As the breaker is racked into its cubicle, a striker on each flank opens the shutters. Please design the one on the operator's right. Sizes count from the breaker's mid-plane, the pole axis and the bottom of the wheel flanges.

- Striker: 83 mm high, from height 78 to 161 mm; outer edge 318 mm from the mid-plane; leading end 137 mm behind the pole axis.
- Housing side plate: outer face at 287 mm, with two M8 threads at height 103 mm, 44 mm behind and 27 mm ahead of the pole axis. Spacer rings 6 mm long lie on it.
- Live copper arm: 50 mm thick, in a silicone sleeve, 210 mm from the mid-plane at height 286 mm. Stay 110 mm or more from its copper.

No shutter force is specified. Rooms are dusty, −15 to +40 °C. Quantity: 1,500 a year.

The striker must present a height of 83 mm well behind its two screws, so it works as a cantilever: its channel ends 87 mm behind the rear screw. I fold it from 3 mm S235 as a channel, 83 mm high with flanges 25 mm deep. The flanges stiffen the overhang and bring the outer edge to 318 mm. Laser cutting and folding need no special tool at 1,500 a year.

The web lies on the 6 mm spacers, 293 mm from the mid-plane, and has 9 mm holes for the M8 screws. Two further 8 mm holes sit above them.

At the leading end both flanges turn outward into tabs 19 mm wide, 121 mm over both. The upper tab comes within about 115 mm of the arm's copper. That keeps the 110 mm asked, but it relies on the arm's sleeve.

The bracket is tumbled and zinc plated.

CAD program (build123d, mm):

```python
"""Drive side bracket."""

from math import atan2, cos, degrees, radians, sin
from build123d import *

def polar(centre, radius, angle):
    return centre[0] + radius * cos(radians(angle)), centre[1] + radius * sin(radians(angle))


def heading(start, end):
    return degrees(atan2(end[1] - start[1], end[0] - start[0]))


CLEAR = {3: 3.4, 4: 4.5, 5: 5.5, 6: 6.6, 8: 9, 10: 11, 12: 13, 16: 17}
THROUGH = 800
BRACKET_T, BRACKET_X, BRACKET_Y, BRACKET_Z = 3, (293, 318), (-131, 45), (78, 161)
BRACKET_TAB = 19
BRACKET_SCREWS, BRACKET_HOLES, BRACKET_HOLE_D = [(-44, 103), (27, 103)], [(-44, 133), (27, 133)], 8


def side(x):
    """The plane across x; it is drawn on in (y, z) and faces +x."""
    return Plane.YZ.offset(x)


def front(y):
    """The plane across y; it is drawn on in (x, z) and faces -y."""
    return Plane.XZ.offset(-y)


def outline(corners):
    """A face through corners (u, v) or (u, v, radius)."""
    with BuildSketch() as sketch:
        with BuildLine():
            Polyline(*[c[:2] for c in corners], close=True)
        make_face()
        for u, v, radius in (c for c in corners if len(c) == 3):
            fillet(sketch.vertices().sort_by_distance((u, v, 0))[0], radius)
    return sketch.face()


def sheet_faces(line, thickness, radius):
    """Corners of both faces of a bent sheet whose metal lies to the left of the line."""
    ways = [heading(a, b) for a, b in zip(line, line[1:])]
    near, far = [line[0]], [polar(line[0], thickness, ways[0] + 90)]
    for corner, before, after in zip(line[1:], ways, ways[1:]):
        turn = (after - before + 180) % 360 - 180
        near.append((*corner, radius + thickness * (turn > 0)))
        far.append((*polar(corner, thickness / cos(radians(turn / 2)), before + turn / 2 + 90), radius + thickness * (turn < 0)))
    return near + [line[-1]], far + [polar(line[-1], thickness, ways[-1] + 90)]


def folded(line, thickness, radius=None):
    """The section of a bent sheet; the inside radius is one thickness unless given."""
    near, far = sheet_faces(line, thickness, radius or thickness)
    return outline(near + far[::-1])


def prism(face, plane, length, mode=Mode.ADD):
    extrude(plane * face, amount=length, dir=plane.z_dir, mode=mode)


def rounds(plane, spots, diameter, length, mode=Mode.ADD):
    """Cylinders that stand on a plane; a negative length goes behind it."""
    with BuildSketch(plane) as sketch:
        with Locations(*spots):
            Circle(diameter / 2)
    extrude(sketch.sketch, amount=length, dir=plane.z_dir, mode=mode)


def holes(plane, spots, diameter, depth=None):
    """Holes from a plane along its normal, or right through."""
    rounds(plane if depth else plane.offset(-THROUGH), spots, diameter, depth or 2 * THROUGH, Mode.SUBTRACT)


def make_control_side_bracket():
    (web, tip), (rear, fore), (low, high) = BRACKET_X, BRACKET_Y, BRACKET_Z
    bend = 2 * BRACKET_T
    with BuildPart() as part:
        prism(folded([(tip, high), (web, high), (web, low), (tip, low)], BRACKET_T), front(fore), fore - rear)
        for line in ([(rear - bend, high + BRACKET_TAB), (rear - bend, high - BRACKET_T), (rear + 1, high - BRACKET_T)],
                     [(rear + 1, low + BRACKET_T), (rear - bend, low + BRACKET_T), (rear - bend, low - BRACKET_TAB)]):
            prism(folded(line, BRACKET_T), side(web + bend), tip - web - bend)
        corners = part.edges().filter_by(Axis.Y).group_by(Axis.Z)
        fillet(corners[0] + corners[-1], BRACKET_T)
        holes(side(0), BRACKET_SCREWS, CLEAR[8])
        holes(side(0), BRACKET_HOLES, BRACKET_HOLE_D)
    return part.part


result = mirror(make_control_side_bracket(), Plane.YZ)
```
